Needed: 300 a year, two in each robot arm. The part passes a joint's torque from its gear to the next link. Datum: the face that the link sits on; toward the link is positive.

- Link: 40 mm bore, 3 mm deep or more; eight M8 screws on a 100 mm circle at 0, 53, 90, 127, 180, 233, 270 and 307°, reaching 12 mm below the face; 5 mm dowel 28 mm from the axis, at 90°.
- Gear ring: 110 mm across, face at -14; eight M5 screws on a 100 mm circle, from 22.5° in 45° steps, with their heads below the link.
- Motor shaft: 25 mm nose, ending at -9, with a 25 x 32 x 4 mm seal against the gear's grease.
- Cable tube: 20 mm, with a 21 mm press seat and a 24 x 1.5 mm collar.
- Fixed ring round it: 118 mm bore.
- Load: 290 N m torque; 290 N m tilting, which the shoulder's pitch joint at its peak puts on the flange below it.

The M8 screws have only 12 mm of thread, and the link may be taken off several times. That calls for a strong aluminium: 7075-T6, turned from bar and drilled. By friction, the M5 screws, the weaker set, hold 8 x 6,000 x 0.15 x 0.05 = 360 N m at 6 kN each, against 290. Tilting adds 4 x 290/(8 x 0.1) = 1,450 N to the worst M5 screw. The M8 screws are unevenly spaced, and the squared cosines of their angles sum to 3.45, so the worst of them takes 290/(3.45 x 0.05) = 1,680 N. Both are far below 6 kN, so the joints stay closed.

The disc is 116 mm across, 1 mm clear of the fixed ring. Its rim reaches 2 mm over the gear ring and centres it. A 39.96 mm pilot centres the link.

Both sets of screws share one circle. The M5 heads are sunk 6 mm, and at least 4 mm of metal stays between them and the M8 threads.

The middle is stepped: a 32 mm seat for the seal, a relief round the shaft's end, a 21 mm bore for the tube and a recess for its collar, which ends flush.

The part in FreeCAD (millimetres):

```python
"""Output flange 32. Its seal runs on the rotor shaft's nose, and keeps the gear's grease out of the hollow shaft."""

import math
import FreeCAD as App
import Part
from FreeCAD import Vector

seal_wide = 4
nose, nose_seal = 25, 32
tube = 20
pilot = 40
dowel, dowel_r = 5, 28
spline, spline_circle = 110, 100
flange_wide, flange_thick = 116, 14
bolt, link_bolt = 5, 8
PILOT_HIGH = 3
SLIP = 0.04
TUBE_COLLAR = 1.5
DOWEL_PRESS = 0.02
DOWEL_ANGLE = 90
LINK_ANGLE = 53  # of the four link screws between the axes; the large ones stand clear of the link's inner walls
CLEAR = 5.5
CAP_HEAD = 8.5


def polar(r, angle):
    return r * math.cos(math.radians(angle)), r * math.sin(math.radians(angle))


def circle_of(d, count, start=0.0):
    return [polar(d / 2, start + 360 * k / count) for k in range(count)]


def turned(points):
    """Revolves a profile of (r, z) about the z axis; a corner's third figure is its chamfer."""
    corners = []
    for before, p, after in zip([points[-1], *points], points, [*points[1:], points[0]]):
        here = Vector(p[0], 0, p[1])
        if len(p) > 2:
            for q in (before, after):
                way = Vector(q[0], 0, q[1]) - here
                corners.append(here + way * (p[2] / way.Length))
        else:
            corners.append(here)
    profile = Part.Face(Part.makePolygon([*corners, corners[0]]))
    return profile.revolve(Vector(0, 0, 0), Vector(0, 0, 1), 360)


def bore(shape, d, z0, z1, at):
    return shape.cut([Part.makeCylinder(d / 2, z1 - z0, Vector(x, y, z0)) for x, y in at])


spline_holes = circle_of(spline_circle, 8, 22.5)
link_holes = [polar(spline_circle / 2, half + angle) for half in (0, 180) for angle in (0, LINK_ANGLE, 90, 180 - LINK_ANGLE)]
dowel_hole = [polar(dowel_r, DOWEL_ANGLE)]

back = -flange_thick
# Diameter and rear end of the cable tube's seat in the output flange, and the diameter of its collar.
seat, end, collar = tube + 1, back + seal_wide + 2, tube + 4
sunk, seal = PILOT_HIGH - TUBE_COLLAR, back + seal_wide

flange = turned([
    (collar / 2 + 0.2, PILOT_HIGH), ((pilot - SLIP) / 2, PILOT_HIGH, 0.5), ((pilot - SLIP) / 2, 0),
    (flange_wide / 2, 0, 0.5), (flange_wide / 2, back - 2, 0.5),
    ((spline + SLIP) / 2, back - 2, 0.5), ((spline + SLIP) / 2, back),
    (nose_seal / 2, back, 0.5), (nose_seal / 2, seal), (nose / 2 + 1, seal),
    (nose / 2 + 1, end), (seat / 2, end), (seat / 2, sunk, 0.3), (collar / 2 + 0.2, sunk),
])
flange = bore(flange, CLEAR, back, 0, spline_holes)
flange = bore(flange, CAP_HEAD + 0.5, -bolt - 1, 0, spline_holes)
flange = bore(flange, link_bolt, back, 0, link_holes)
flange = bore(flange, dowel - DOWEL_PRESS, back, 0, dowel_hole)

result = flange.removeSplitter()
Part.show(result)
```
